Needed: the hinge pin for a sprung drive wheel's swing arm, 100 a year.

The pin crosses a fork with two 8 mm cheeks, 32.4 mm apart inside, each reamed to 12 H7. Between them sits the swing arm with two flanged bronze bushes, bore 12.04 mm. The bushes are centred 9 mm either side of the fork's middle. The arm rocks ±5° as the robot crosses ramps.

Because the wheel stands outboard of the arm, it twists the arm on the pin. At worst each bush presses with 2.5 kN, the two in opposite directions. Little force acts along the pin, but it must not wander out. It has to come out for service with hand tools, from a robot that drives over wet floors and disinfectant.

Wet floors and regular removal point to stainless steel; 303 turns well, and the pin is a pure lathe part.

The shank is 11.98 mm in diameter, which slides into the reamed cheeks and runs in the bushes. The cheeks' middles are 40.4 mm apart, so they answer the bush loads with 2,500 × 18/40.4 = 1.1 kN each. Over the 11.2 mm from cheek to bush that makes 12.5 N m, and 12,500/169 = 74 MPa in bending. The steel yields above 200 MPa.

A head of 18 × 3 mm stops the pin on one side. On the other, a groove 9 mm in diameter and 1.15 mm wide takes a standard E-clip. It starts 48.8 mm under the head, against 48.4 mm across the fork, so the clip always goes on. The groove lies outside the cheek, where the bending has ended. The tail has a 0.8 mm chamfer to find the bores.

The model, in FreeCAD:

```python
"""Pivot pin."""

import FreeCAD as App
import Part
from FreeCAD import Vector

LEAD_IN = 0.5
PIVOT_D = 12
FORK_CHEEK = (8, 32)
FORK_GAP = 32.4


def chamfered(profile):
    """A turned profile of (diameter, z) or (diameter, z, chamfer), as plain corners (radius, 0, z)."""
    corners, out = [Vector(p[0] / 2, 0, p[1]) for p in profile], []
    for k, (p, here) in enumerate(zip(profile, corners)):
        beside = (corners[k - 1], corners[(k + 1) % len(corners)])
        out += [here + (q - here).normalize() * p[2] for q in beside] if len(p) > 2 else [here]
    return out


def make_turned(profile):
    """A plain round piece."""
    points = chamfered(profile)
    face = Part.Face(Part.makePolygon(points + points[:1]))
    return face.revolve(Vector(0, 0, 0), Vector(0, 0, 1), 360)


def make_ring(bore, outside, z0, z1):
    """A plain ring from z0 to z1; here it cuts the clip's groove."""
    return make_turned([(bore, z0), (outside, z0), (outside, z1), (bore, z1)])


FORK_OUT = FORK_GAP / 2 + FORK_CHEEK[0]
PIN_GRIP, CLIP_GROOVE, CLIP_T = 2 * FORK_OUT + 0.4, 9, 1.1


def pivot_pin_profile():
    return [(0, -PIN_GRIP - 2.5), (3, -PIN_GRIP - 4), (PIVOT_D - 0.02, -PIN_GRIP - 4, 0.8), (PIVOT_D - 0.02, 0), (18, 0), (18, 3, LEAD_IN), (0, 3)]


part = make_turned(pivot_pin_profile())
part = part.cut(make_ring(CLIP_GROOVE, 20, -PIN_GRIP - CLIP_T - 0.05, -PIN_GRIP))

result = part
Part.show(result)
```
